The nose of a robotic mower rides on two free casters, and this part joins each wheel to its swivel. Heights are above the ground, on the swivel axis. Two plain bushes of 8 mm bore guide the stem, with their outer faces at 95 and 125 mm. A threaded cap, M8, sits on the stem from 131 to 142.5 and carries the load; a 6 mm magnet, 3 thick, goes on the stem's end inside it and may stand 1 mm out of its top. The stem must turn freely and drop 6 mm when the nose is lifted. The wheel is 80 mm across, 40 wide, also with 8 mm bushes, and trails 21 mm behind the swivel axis, centred on it sideways; a push-on cap retains it, and a loose spacer 6.8 mm long, on the axle at its other side, keeps it off the rod's bend. Each caster carries 24 N at rest and five times that over kerbs. It is always in wet grass. 120,000 a year.

A fork would need two arms, an axle and a joint. One bent rod is stem, arm and axle together, so I bend it from 8 mm stainless 304, which fits both pairs of bushes as drawn and won't rust in them.

There are three square bends of 12 mm radius. The stem runs straight down to 95 mm, just where the lower bush ends, then the rod turns sideways at 83 mm, over the wheel. That leaves 3.8 mm to the tyre. It comes down 39 mm beside the swivel axis, leaning back by the 21 mm trail, and turns in again as the axle.

The worst section is the top of the arm. At 120 N the lever is √(39² + 21²) = 44 mm, so the moment is 5.3 N m and the stress 106 MPa, about half the yield point.

The top ends at 140.5 mm, 2 mm inside the cap. Its M8 thread is 11 mm long, which carries it 1.5 mm past the cap's foot.

CAD program (CadQuery, mm):

```python
"""Caster rod."""

import cadquery as cq

TRAIL = 21
CASTER_R = 40
ROD_D, ROD_BEND, ROD_OVER, ROD_LEG, ROD_END, ROD_TOP = 8, 12, 83, 39, 24.5, 140.5


def rod_corners():
    return [(0, 0, ROD_TOP), (0, 0, ROD_OVER), (0, -ROD_LEG, ROD_OVER), (-TRAIL, -ROD_LEG, CASTER_R), (-TRAIL, ROD_END, CASTER_R)]


def make_caster_rod():
    path = cq.Wire.makePolygon([cq.Vector(*p) for p in rod_corners()]).fillet(ROD_BEND)
    return cq.Workplane("XY", origin=(0, 0, ROD_TOP)).circle(ROD_D / 2).sweep(path)


result = make_caster_rod()
```
